An outdoor terminal box on a substation transformer, at -10 to 40 °C, needs a piece over it that keeps rain off its top seams and out of the gap round its front door. Measured from the box's back, its flat top is 280 mm wide and 105.5 mm deep, in 1.5 mm stainless sheet 304; the shut door's face lies at 131.5 mm, and the door's upper edge, 22 mm below the top, must swing through 180° about one side without touching. The piece stays on for the life of the box, carries only its own weight and the rain, and is needed 200 times a year.

Rain has to fall in front of the door and beside the box. I use the box's own metal, 304 stainless in 1.5 mm, so that the roof can be welded on and the whole passivated. It is laser cut and bent three times, and its two front corners are welded shut, which needs no special tool for 200 a year.

The sheet runs from 3 mm behind the back to 135 mm in front of it, so its edge stands 3.5 mm past the door's face. Water would cling to a plain edge there, creep back 29.5 mm along the level underside to the box's front and run down into the gap over the door. So the front has a lip too, turned down like those at the sides, with its inner face 2 mm in front of the door's. The roof is 290 mm wide over its two side lips, which hang 3.5 mm clear of the box; water leaves at their lower edges instead of creeping down the sides.

Each lip is 10 mm high over all and ends 8.5 mm below the box's top. That leaves 13.5 mm above the door's edge, so the door swings underneath. The lips also stiffen the 29.5 mm that overhangs in front.

The model, in CadQuery:

```python
"""Box roof. The origin is in the middle of its width and depth, 66 mm in front of the box's back,
at the lips' lower edges, 8.5 mm below the box's top; y points to the front, z up."""

import cadquery as cq

BOX_T = 1.5
ROOF_W, ROOF_D, ROOF_LIP = 290, 138, 10

span = ROOF_W
height = ROOF_LIP
t = BOX_T
width = ROOF_D

# Open at the back; a lip is left at the front and at both sides
inside = (
    cq.Workplane("XY", origin=(0, -t / 2, 0))
    .box(span - 2 * t, width - t, height - t, centered=(True, True, False))
    .edges("(|Y or >Y) and >Z")
    .fillet(t)
)

result = (
    cq.Workplane("XY")
    .box(span, width, height, centered=(True, True, False))
    .edges("(|Y or >Y) and >Z")
    .fillet(2 * t)
    .cut(inside)
)
```
